Quantity: 400 a year. The job is to keep cables off a steel edge.

Eight cables and hoses, 6 to 16 mm thick, come in level under the deck of a robot's base and turn up into a fixed vertical tube. The tube has a 46 mm bore with a 1 mm chamfer, and its lower end face is 55 mm across. As the robot swings 170° each way, the bundle twists and rubs at this entry, several times a minute for years.

With the tube's end face as datum, you may go down 10 mm before you meet the cables' path. At least 42 mm must stay clear inside. The piece must hold by itself against the bundle's drag, and nobody will grease it.

Cables that rub dry for years want a smooth, slippery plastic, and the shape is round, so I turn the mouth from acetal tube and part it off.

A 14 mm shank of 46.3 mm presses into the 46 mm bore. On this diameter acetal shrinks about 0.0045 mm more than steel for each degree of cooling, so a press of only 0.1 mm would be gone 22 degrees below the temperature at which it was fitted, and at 11 degrees once creep has taken half of it. The 0.3 mm lasts for 67 degrees, and for 33 after the same creep. Acetal gives enough for it, and the bore, squeezed to about 42.7 mm, still leaves the 42 mm clear. A flange of 55 mm, the same as the tube's end, covers the steel rim and stops the shank. It is 4 mm thick.

The bore is 43 mm, which leaves a wall of 1.65 mm before it is pressed in. At the entry it opens on a 4 mm radius, taking up the flange's whole thickness, so the cables turn over a curve. At the inner end it widens to 44 mm over the last 2 mm, so the bundle meets a smaller step when it is drawn back.

The model, in build123d:

```python
"""Lower bell mouth, upright as fitted: the tube's lower end face is at z = 76, with the flange below it and the shank above."""

from collections import namedtuple
from build123d import *

LEAD_IN = 0.5
CENTRE = (0, 0)
GUARD_BORE, GUARD_COLLAR, GUARD_Z = 46, 55, (76, 210)
BELL_BORE = 43
BELL_RADII = (4, 5.5)
BELL_GRIP = 14
BELL_PRESS = 0.3  # on the diameter; enough for cold and creep
WAYS = {"X": Vector(1, 0, 0), "Y": Vector(0, 1, 0), "Z": Vector(0, 0, 1)}


def point(axis, spot, h):
    u, v = spot
    return Vector(*{"X": (h, u, v), "Y": (u, h, v), "Z": (u, v, h)}[axis])


def spun(axis, spot, profile, closed=False):
    """A profile of (diameter, h) or (diameter, h, corner radius), revolved about the axis; it runs to the axis unless it is closed."""
    corners = [(p[0] / 2, p[1]) for p in profile]
    if not closed:
        corners = [(0, corners[0][1])] * bool(corners[0][0]) + corners + [(0, corners[-1][1])] * bool(corners[-1][0])
    with BuildPart() as turned:
        with BuildSketch(Plane(point(axis, spot, 0), point(axis, (1, 0), 0), point(axis, (1, 0), 0).cross(WAYS[axis]))) as half:
            with BuildLine():
                Polyline(*corners, close=True)
            make_face()
            for d, h, radius in (p for p in profile if len(p) == 3):
                fillet(half.vertices().sort_by_distance((d / 2, h, 0))[0], radius)
        revolve(axis=Axis(point(axis, spot, 0), WAYS[axis]))
    return turned.part


Turned = namedtuple("Turned", "outside bore")


def stepped(start, *steps, edge=(LEAD_IN, LEAD_IN), inner=False):
    """The profile of steps (diameter, end) from start, with a chamfer at each end."""
    profile, sense = [], 1 if inner else -1
    for d, end in steps:
        profile += [(d, start), (d, end)]
        start = end
    (d0, h0), (d1, h1) = profile[0], profile[-1]
    first = [(d0 + 2 * sense * edge[0], h0), (d0, h0 + edge[0])] if edge[0] else profile[:1]
    last = [(d1, h1 - edge[1]), (d1 + 2 * sense * edge[1], h1)] if edge[1] else profile[-1:]
    return first + profile[1:-1] + last


def turned(axis, spot, piece):
    return spun(axis, spot, piece.outside + piece.bore[::-1], bool(piece.bore))


LOWER_BELL_Z = GUARD_Z[0] - BELL_RADII[0]
LOWER_BELL = Turned(
    stepped(LOWER_BELL_Z, (GUARD_COLLAR, GUARD_Z[0]), (GUARD_BORE + BELL_PRESS, GUARD_Z[0] + BELL_GRIP)),
    [(BELL_BORE + 2 * BELL_RADII[0] + 0.4, LOWER_BELL_Z), (BELL_BORE, LOWER_BELL_Z, BELL_RADII[0]), (BELL_BORE, GUARD_Z[0] + BELL_GRIP - 2), (BELL_BORE + 1, GUARD_Z[0] + BELL_GRIP)],
)

with BuildPart() as bell:
    add(turned("Z", CENTRE, LOWER_BELL))

result = bell.part
```
